The metal core of a powered thumb. It pinches with 100 N at its tip and swings through 57 degrees.

In the plane of motion, from the pivot:
- Tip centre at (57, 15.5) mm.
- A link pushes on a 3 mm pin at radius 12.8 mm and 196 degrees, with 490 N.
- The pivot takes a pressed-in bush, 6 mm outside.

Across that plane, from the thumb-side frame wall:
- The other wall is at 13 mm.
- The link is 3 mm thick, centred at 6.5.
- The two opposing fingers are centred at −7 and 14.8, and the tip should meet them about midway.

A silicone pad covers the last 18.5 mm and is held by a 2 mm pin, 11 mm behind the tip centre. There it has room for metal 6 mm thick. The thumb hangs on an amputee's arm, so keep it light. 500 a year.

The thumb is a two-armed lever: a long arm to the tip and a short heel for the link. At the pivot it is 12.6 mm thick, which nearly fills the frame and steadies it sideways. From 7 to 37 mm out, one face slopes until 6 mm remain. That side is chosen so that the tip's middle lies 3.2 mm from the frame wall, close to midway between the fingers.

The heel is forked by a 3.2 mm slot, so the link pushes in the middle between two 4.7 mm cheeks.

Bending allows five holes along the arm, from 7 mm down to 3.4. At the smallest, 100 N × 22 mm on a section about 5.7 mm deep gives some 85 MPa, far below what 7075-T6 bears. It is profiled, tapered, forked and drilled from one slab, since the volume doesn't pay for a forging die.

The part in OpenSCAD (millimetres):

```openscad
/*
Thumb.

The pivot's axis is x = y = 0. z = 0 is the face beside the thumb-side frame wall, 0.2 from it, and the thumb reaches from there to negative z.
LINK_W and THUMB_W are levels in the hand, where that wall is at 15.5 and the other at 2.5; THUMB_W is the level of z = 0.
*/

$fn = 96;
eps = 0.01;
ARC_STEPS = 32;

LEAD_IN = 0.3;
PRESS = 0.02;

function polar(radius, angle, about = [0, 0]) = about + radius * [cos(angle), sin(angle)];

HEEL = 12.8;
HEEL_ANGLE = 196;
HEEL_RADIUS = 3.2;
HEEL_PIN = polar(HEEL, HEEL_ANGLE);
FINGER_THICK = 6;
TIP_RADIUS = 2.5;
PAD_DEPTH = 16;
PAD_PIN = 11;
THUMB_TIP = [57, 15.5];
THUMB_TIP_WAY = 32;
LINK_W = 9;
LINK_SLOT = 3.2;
THUMB_W = 15.3;
THUMB_ROOT = 12.6;
THUMB_TAPER = [7, 37];
THUMB_SLOT_WAY = 196;
THUMB_SLOT_FLOOR = 5.4;

// [centre, radius]; a negative radius makes a hollow
THUMB_OUTLINE = [
    [HEEL_PIN, HEEL_RADIUS],
    [[19.5, 24.2], 30],
    [THUMB_TIP, TIP_RADIUS],
    [polar(-PAD_DEPTH - 1, THUMB_TIP_WAY, polar(TIP_RADIUS + 25, THUMB_TIP_WAY + 90, THUMB_TIP)), -25],
    [[0, 0], 5]
];

// [kind, diameter, place]
THUMB_HOLES = [
    ["ream", 6, [0, 0]],
    ["ream", 3 - PRESS, HEEL_PIN],
    ["drill", 2, polar(-PAD_PIN, THUMB_TIP_WAY, THUMB_TIP)],
    ["drill", 7, [11, -0.6]],
    ["drill", 6.8, [19.2, -0.5]],
    ["drill", 6, [26.8, 0]],
    ["drill", 4.5, [33.2, 1.6]],
    ["drill", 3.4, [38.2, 3.8]]
];

// Angle of the normal to the tangent from circle a to circle b.
function tangent_angle(a, b) =
    let (d = b[0] - a[0])
    atan2(d[1], d[0]) - acos((a[1] - b[1]) / norm(d));

function wrap(angle) = (angle % 360 + 360) % 360;

// A face bounded by the circles, anticlockwise, and by the tangents between them.
module outline(circles) {
    n = len(circles);
    polygon([
        for (i = [0 : n - 1])
            let (
                c = circles[i],
                way = sign(c[1]),
                start = tangent_angle(circles[(i + n - 1) % n], c),
                end = tangent_angle(c, circles[(i + 1) % n]),
                sweep = way * wrap(way * (end - start))
            )
            for (k = [0 : ARC_STEPS])
                polar(c[1], start + sweep * k / ARC_STEPS, c[0])
    ]);
}

// Cuts a table of through holes; seats get a lead-in.
module sink(table) {
    for (hole = table) {
        d = hole[1];
        translate(hole[2]) {
            translate([0, 0, -THUMB_ROOT - 1])
                cylinder(h = THUMB_ROOT + 2, d = d);
            if (hole[0] == "ream")
                translate([0, 0, -LEAD_IN])
                    cylinder(h = LEAD_IN + eps, r1 = d / 2, r2 = d / 2 + LEAD_IN + eps);
        }
    }
}

module taper() {
    start = THUMB_TAPER[0];
    end = THUMB_TAPER[1];
    rotate([90, 0, 0])
        linear_extrude(height = 60, center = true)
            polygon([
                [start, -THUMB_ROOT],
                [start, -THUMB_ROOT - 1],
                [60, -THUMB_ROOT - 1],
                [60, -FINGER_THICK],
                [end, -FINGER_THICK]
            ]);
}

// fork for the link
module link_slot() {
    translate([0, 0, LINK_W - THUMB_W])
        rotate([0, 0, THUMB_SLOT_WAY])
            translate([THUMB_SLOT_FLOOR, -20, -LINK_SLOT / 2])
                cube([20, 40, LINK_SLOT]);
}

difference() {
    translate([0, 0, -THUMB_ROOT])
        linear_extrude(height = THUMB_ROOT)
            outline(THUMB_OUTLINE);
    taper();
    link_slot();
    sink(THUMB_HOLES);
}
```
